- Closes the battery bay under a small flying toy. Children must not open it without a tool, and the screw must stay with it (EN IEC 62115).
- Datum: floor under the aircraft's middle, z up, mm.
- Opening: x -21.4 to 31.5, full width of the bay, below z 9.5.
- Bay: outside x -28.2 to 34.8 and width 19.4 at z 17, narrowing 1° a side; bottom at z 7.2 with 1.9 edge radius; walls and floor 0.75.
- Cell: x ±15, underside at z 9.5, resting on a soft pad 20 x 12 x 2 that needs some squeeze.
- Screw: M1.6 x 6 at x -18.3, head 3.2 x 1.3, with a 1.1 neck 4 long under the head. The fixed thread starts at z 12.5.
- Loads: a 5.7 g cell in 1 m drops, and prying fingers.
- 200,000 a year, in a cheap toy.

With only one screw, the far end needs a hook. Two tongues 4 mm wide reach 1.8 mm over the bay's floor, and the door swings shut about them. Their outer corners are chamfered to find the way in.

I mould it in ABS, stiffer than PP, because a 1 mm skin spans about 50 mm between tongues and screw. A gap of 0.2 mm at each end lets it swing.

The screw's head sinks flush in a well 1.3 mm deep. The hole below is 1.3 mm wide: the M1.6 thread is forced through once, and after that the 1.1 mm neck slides freely. The neck leaves 3 mm of travel, more than the 2 mm of thread, so the screw comes free of its insert and stays in the door.

Four lips rise inside the bay's walls with 0.15 mm play. They stand beyond the cell's ends, where there is room, and keep the sides in line.

The part in CadQuery (millimetres):

```python
"""Battery door."""

import math
import cadquery as cq

BASE_Z = 17
BELLY_WALL = 0.75
ABS_WALL = 1.1
DRAFT = 1
BAY_W, BAY_Z, BAY_EDGE_R = 19.4, 7.2, 1.9
DOOR_X, DOOR_Z, DOOR_WALL, DOOR_GAP = (-21.4, 31.5), 9.5, 1, 0.2
TONGUE_Y, TONGUE_W, TONGUE_OUT, TONGUE_CORNER = 5, 4, 1.8, 1
LIP_X, LIP_L, LIP_H, LIP_PLAY, LIP_LEAD_IN = (-18.8, 21), 4, 2.2, 0.15, (0.4, 1.2)  # side lips guide the door into the bay
DOOR_SCREW_X = -18.3
DOOR_WELL_D = 3.6
DOOR_HOLE_D = 1.3
DOOR_SCREW_Z = DOOR_Z - DOOR_WALL
SLOPE = math.tan(math.radians(DRAFT))


def bay_skin(inset=0):
    """The door's length of the bay's bottom, with drafted sides and rounded long edges."""
    z = BAY_Z + inset
    top = BAY_W / 2 - inset - SLOPE * (BASE_Z - DOOR_Z)
    bottom = BAY_W / 2 - inset - SLOPE * (BASE_Z - z)
    return (
        cq.Workplane("YZ", origin=(DOOR_X[0] + DOOR_GAP, 0, 0))
        .polyline([(-bottom, z), (bottom, z), (top, DOOR_Z), (-top, DOOR_Z)])
        .close()
        .extrude(DOOR_X[1] - DOOR_X[0] - 2 * DOOR_GAP)
        .edges("|X and <Z")
        .fillet(BAY_EDGE_R - inset)
    )


def door_well(grow=0):
    """The well in the door that sinks its screw's head."""
    return (
        cq.Workplane("XY", origin=(DOOR_SCREW_X, 0, BAY_Z))
        .circle(DOOR_WELL_D / 2 + grow)
        .extrude(DOOR_SCREW_Z + grow - BAY_Z, taper=DRAFT)
    )


# The screw's hole, with a lead-in at its mouth
r, lead_in = DOOR_HOLE_D / 2, 0.1
bore = (
    cq.Workplane("XZ", origin=(DOOR_SCREW_X, 0, 0))
    .polyline([(0, DOOR_SCREW_Z), (r + lead_in, DOOR_SCREW_Z), (r, DOOR_SCREW_Z + lead_in), (r, DOOR_Z), (0, DOOR_Z)])
    .close()
    .revolve(360, (0, 0, 0), (0, 1, 0))
)

door = bay_skin().cut(bay_skin(DOOR_WALL)).union(door_well(DOOR_WALL)).cut(door_well()).cut(bore)

# Two tongues hook in over the belly's floor, and the door swings shut about them
tongue = (
    cq.Workplane("XY", origin=(DOOR_X[1] - TONGUE_OUT - 0.5, 0, BAY_Z + BELLY_WALL + DOOR_GAP / 2))
    .box(2 * TONGUE_OUT + 0.5, TONGUE_W, ABS_WALL, centered=(False, True, False))
    .edges("|Z and >X")
    .chamfer(TONGUE_CORNER)
)
for y in (-TONGUE_Y, TONGUE_Y):
    door = door.union(tongue.translate((0, y, 0)))
door = door.faces(">X").edges("<Z").chamfer(0.3)

# Four lips rise inside the bay's walls, beyond the cell's ends
outer = BAY_W / 2 - SLOPE * (BASE_Z - DOOR_Z) - BELLY_WALL - LIP_PLAY
inner, foot, top = outer - DOOR_WALL, BAY_Z + DOOR_WALL - 0.05, DOOR_Z + LIP_H
for x in LIP_X:
    lip = (
        cq.Workplane("YZ", origin=(x, 0, 0))
        .polyline([(inner - 0.05, foot), (outer, foot), (outer, top - LIP_LEAD_IN[1]), (outer - LIP_LEAD_IN[0], top), (inner, top)])
        .close()
        .extrude(LIP_L / 2, both=True)
    )
    door = door.union(lip).union(lip.mirror("XZ"))

result = door
```
